Disinfectant poured in at a robot's shoulder must reach the tank in its lower body. The line is straight and upright. Measured from the floor, the tank's inner bottom is at 255 mm, its roof with a push-in rubber seal at 540, a deck with the same seal at 1,044, and the rubber sleeve under the funnel needs the upper end at 1,150. The seals are made for 20 mm pipe in 25 mm holes. The funnel's outlet has a 12 mm bore, and the flow mustn't back up. The pipe is pushed in from above, through both seals, 600 times a year.

Nothing here needs a mould: a length of 20 × 2 mm polypropylene tube does the job, and PP stands up to disinfectants. Its 16 mm bore is wider than the funnel's 12 mm outlet, so the pipe passes what the funnel lets in.

It is sawn 895 mm long, from the tank's bottom at 255 mm to the sleeve at 1,150. Standing on the bottom, it needs no collar or clip to set its height.

The foot is cut at 45 degrees, for two reasons. The point enters the rubber seals gradually as the pipe is pushed down. And a square end would close itself against the tank's floor, while this one stays open up to 20 mm on its high side.

CAD program (build123d, mm):

```python
"""Filler pipe. Its mitred foot leads it into the tank's seal and stands on the tank's floor.
Here z = 0 is the foot's point, 255 mm above the floor that the robot stands on."""

from build123d import *

TANK_Z = (251, 540)
TANK_WALL = 4
PIPE_D = 20
PIPE_WALL = 2
CUP_H = 20
CHAMBER_Z = (590, 750)
CHAMBER_WALL = 2.5
LIQUID_DEPTH = 60
RISER_D = 63
RISER_WALL = 3
RISER_TOP = 1212
FUNNEL_FLOOR = 1180
SPOUT_L = 24
FILLER_TOP = FUNNEL_FLOOR - SPOUT_L - 6


def tube(d, bore, length):
    with BuildPart() as piece:
        with BuildSketch():
            Circle(d / 2)
            Circle(bore / 2, mode=Mode.SUBTRACT)
        extrude(amount=length)
    return piece.part


LID_Z = CHAMBER_Z[1]
LID_T = 3
TANK_FLOOR = TANK_Z[0] + TANK_WALL
PIPE_LOW = TANK_Z[1] - 10  # lower end of the overflow pipe, a separate part that lets the tank's air out
CUP_Z = CHAMBER_Z[0] + CHAMBER_WALL + LIQUID_DEPTH - CUP_H
PIPES = {  # diameter, wall, length
    "Riser": (RISER_D, RISER_WALL, RISER_TOP - LID_Z - LID_T),
    "Filler pipe": (PIPE_D, PIPE_WALL, FILLER_TOP - TANK_FLOOR),
    "Overflow pipe": (PIPE_D, PIPE_WALL, CUP_Z - PIPE_LOW),
}


def pipe(d, wall, length):
    return tube(d, d - 2 * wall, length)


with BuildPart() as filler:
    add(pipe(*PIPES["Filler pipe"]))
    split(bisect_by=Plane(origin=(0, 0, PIPE_D / 2), z_dir=(-1, 0, 1)))

result = filler.part
```
